A 2000 kg oil-filled tank stands on two steel channels. On the lorry, a sideways load tries to fold each channel over under the tank floor. Design the brace between channel and floor.

- Datum: the channel's back is x = 0, the underside of the floor is z = 0, and the brace lies on the side toward the tank's middle.
- The channel's web is 5 thick and reaches down to z = -80, where it stands on the plinth. The floor is 6 thick.
- Load: 1 g sideways, shared by four braces, is 5 kN each at z = -80, in either direction.
- Nothing may reach below z = -80. Toward the middle there is 300 of free room.
- Outdoors, close to wet ground.
- 2000 a year.

The load grows into a bending moment toward the floor, so the brace should widen upward. A triangular plate of 6 mm S235 does that: 60 along the floor, 75 down the channel, welded on both edges. It is laser-cut, tumbled to break the edges for paint, and painted with the tank.

The tips are cut square, 6 wide, because a sharp point would burn away in the weld. The lower end stops 5 above the plinth, so the channel and not the gusset stands on it.

The narrow lower end is the place to check. At z = -70 the plate is 10 wide. Together with a 40 strip of the web it has a section modulus of about 323 mm³, and 5 kN x 10 mm gives 155 MPa, under the steel's 235. At the floor the section is far larger.

CAD program (OpenSCAD, mm):

```openscad
// Base gusset.

$fn = 96;

GUSSET_W = 60;
GUSSET_H = 75;
PLATE_T = 6;

rotate([90, 0, 0])
    linear_extrude(height = PLATE_T, center = true)
        polygon([
            [0, 0],
            [-GUSSET_W, 0],
            [-GUSSET_W, -PLATE_T],
            [-PLATE_T, -GUSSET_H],
            [0, -GUSSET_H]
        ]);
```
